Climbers wear out the rubber end of their hook, so its rigid carrier has to come off with one key; we need 150 a year. It fits over the nose of a 6.35 mm plate: from a shared No. 8-32 tapped hole as origin, the nose ends at x = 9.8 with a bearing land at y = -7 from x = 7, and each face has a tenon 1.1 mm high, from x = -5.4 to 0.2 and y = -6.7 to -3.7; from x = -3.2 rearward the plate reaches down to y = -10.9, and from x = -6.1 rearward it carries rubber grip rings, which the core must clear; the two countersunk 82 degree screws are 7 mm long, with 8.3 mm heads that must not stand proud. Moulded rubber, 11.1 by 14 mm, ends at (13.2, -27.4) and brings in 0.52 kN along x and 0.86 kN along y, and the end has to enter a 20 mm round pocket.

The load tries to turn the core on the nose with about 18 N m. Land and tenons are 11 mm apart, so they take 2.5 and 1.7 kN, and the screws only the 0.5 kN that pulls the core off. On the tenons that is about 150 MPa, and more in the grooves' corners, so I take 7075-T6, which yields near 500 MPa, and mill it from three sides.

The core is 14.6 mm wide with a 6.4 mm slot, which leaves 4.1 mm cheeks for the screw heads. A level seat at the slot's front end meets the land. Grooves in both cheeks are open to the rear, so the core slides on over the tenons; their upper walls bear, and 0.1 mm of play stays below.

A post of 5.6 by 8.5 mm, 11 mm long, reaches into the rubber. Its 3 mm cross hole fills in the mould and keys the two together. The shoulder round it is 11.7 by 14.6 mm, a diagonal of 18.7 mm, so it follows the rubber into the pocket.

CAD program (OpenSCAD, mm):

```openscad
// Tip core.

$fn = 96;
eps = 0.01;

PLATE_T = 6.35;
NOSE_Y = 57;
TENON_X = 61.6;
TENON_TOP = 60.3;
TENON_L = 5.6;
TENON_W = 3;
TENON_H = 1.1;
TIP_W = 14.6;
TIP_EDGE = 0.4;
TIP_REAR = 61.2;
TIP_STEP = 74.3;
TIP_FRONT = 86;
TIP_TOP = 69.5;
TIP_BOTTOM = 53.1;
TIP_SHOULDER = 50.8;
TIP_SLOPE_X = 73.1;
TIP_SLOPE_Y = 55.5;
TIP_STEP_R = 1;
TIP_CORNER = 0.7;
TIP_SLOT_W = 6.4;
TIP_SLOT_X = 64;
TIP_SLOT_END = 77.9;
TIP_SLOT_ANGLE = 40;  // the slot's floor rises from the underside to a level seat for the nose
TIP_SLOT_R = 1.6;
TIP_SCREW = [67, 64];
TIP_HOLE_D = 4.3;
TIP_SINK_D = 8.7;
TIP_SINK_ANGLE = 82;
TENON_PLAY = 0.1;  // under and beside the tenons, in grooves whose upper walls bear on them
TENON_GROOVE_R = 4.2;
POST_L = 11;  // keyed post inside the pad
POST_W = 5.6;
POST_T = 8.5;
POST_R = 1.6;
POST_HOLE_D = 3;
POST_HOLE_DROP = 6.5;

PAD_X = (TIP_STEP + TIP_FRONT) / 2;

module rounded_rectangle(length, width, r) {
    offset(r = r) offset(delta = -r)
        translate([0, -width / 2]) square([length, width]);
}

// Convex side of the tip, run on below the shoulder
module tip_outline() {
    low = TIP_SHOULDER - POST_R;
    polygon([
        [TIP_REAR, TIP_BOTTOM + TIP_CORNER],
        [TIP_REAR + TIP_BOTTOM + TIP_CORNER - low, low],
        [TIP_FRONT, low],
        [TIP_FRONT, TIP_SLOPE_Y],
        [TIP_SLOPE_X, TIP_TOP],
        [TIP_REAR + TIP_CORNER, TIP_TOP],
        [TIP_REAR, TIP_TOP - TIP_CORNER]
    ]);
}

// Clears the space behind the step, with a rounded inner corner
module step_cutter(h, r1, r2) {
    translate([TIP_STEP - TIP_STEP_R, TIP_BOTTOM - TIP_STEP_R, 0])
        hull()
            for (x = [0, -2 * TIP_W], y = [0, -POST_W])
                translate([x, y, 0]) cylinder(h = h, r1 = r1, r2 = r2);
}

module tip_body() {
    difference() {
        hull() {
            linear_extrude(TIP_W - 2 * TIP_EDGE, center = true) tip_outline();
            linear_extrude(TIP_W, center = true) offset(delta = -TIP_EDGE) tip_outline();
        }
        translate([0, 0, -TIP_W / 2 - eps])
            step_cutter(TIP_W + 2 * eps, TIP_STEP_R, TIP_STEP_R);
        // chamfers along the step
        for (side = [0, 1])
            mirror([0, 0, side])
                translate([0, 0, TIP_W / 2 - TIP_EDGE])
                    step_cutter(TIP_EDGE + eps, TIP_STEP_R, TIP_STEP_R + TIP_EDGE + eps);
        // level shoulder
        translate([0, TIP_SHOULDER - POST_L, -TIP_W])
            cube([2 * TIP_FRONT, POST_L, 2 * TIP_W]);
    }
}

module post() {
    root_w = POST_W + 3 * POST_R;
    linear_extrude(POST_T, center = true)
        offset(r = -POST_R) offset(delta = POST_R) {
            translate([PAD_X - POST_W / 2, TIP_SHOULDER - POST_L])
                square([POST_W, POST_L + TIP_STEP_R]);
            translate([PAD_X - root_w / 2, TIP_SHOULDER])
                square([root_w, TIP_STEP_R]);
        }
}

module screw_hole() {
    sink_depth = TIP_SINK_D / 2 / tan(TIP_SINK_ANGLE / 2);
    cylinder(h = 2 * TIP_W, d = TIP_HOLE_D, center = true);
    for (side = [0, 1])
        mirror([0, 0, side])
            translate([0, 0, TIP_W / 2 - sink_depth])
                cylinder(h = sink_depth + eps, r1 = 0,
                         r2 = TIP_SINK_D / 2 * (sink_depth + eps) / sink_depth);
}

module slot() {
    translate([TIP_SLOT_X, TIP_BOTTOM, 0])
        rotate([0, 0, TIP_SLOT_ANGLE])
            translate([-TIP_FRONT / 2, 0, -TIP_SLOT_W / 2])
                cube([TIP_FRONT, TIP_TOP, TIP_SLOT_W]);
}

// Pocket that is sunk from the top of the tip, down to the seat of the nose
module nose_seat() {
    translate([TIP_SLOT_X, NOSE_Y, 0])
        rotate([-90, 0, 0])
            linear_extrude(TIP_TOP - NOSE_Y + eps)
                rounded_rectangle(TIP_SLOT_END - TIP_SLOT_X, TIP_SLOT_W, TIP_SLOT_R);
}

// Grooves in both cheeks: open to the rear, and running out in the cutter's arc beyond the tenons
module tenon_grooves() {
    length = TIP_FRONT - TIP_REAR;
    translate([TENON_X + TENON_L + TENON_GROOVE_R - length, TENON_TOP, 0])
        rotate([90, 0, 0])
            linear_extrude(TENON_W + TENON_PLAY)
                rounded_rectangle(length, PLATE_T + 2 * (TENON_H + TENON_PLAY), TENON_GROOVE_R);
}

// The screw's axis is the origin
translate([-TIP_SCREW[0], -TIP_SCREW[1], 0])
    difference() {
        union() {
            tip_body();
            post();
        }
        translate([TIP_SCREW[0], TIP_SCREW[1], 0]) screw_hole();
        slot();
        nose_seat();
        tenon_grooves();
        translate([PAD_X, TIP_SHOULDER - POST_HOLE_DROP, 0])
            cylinder(h = 2 * TIP_W, d = POST_HOLE_D, center = true);
    }
```
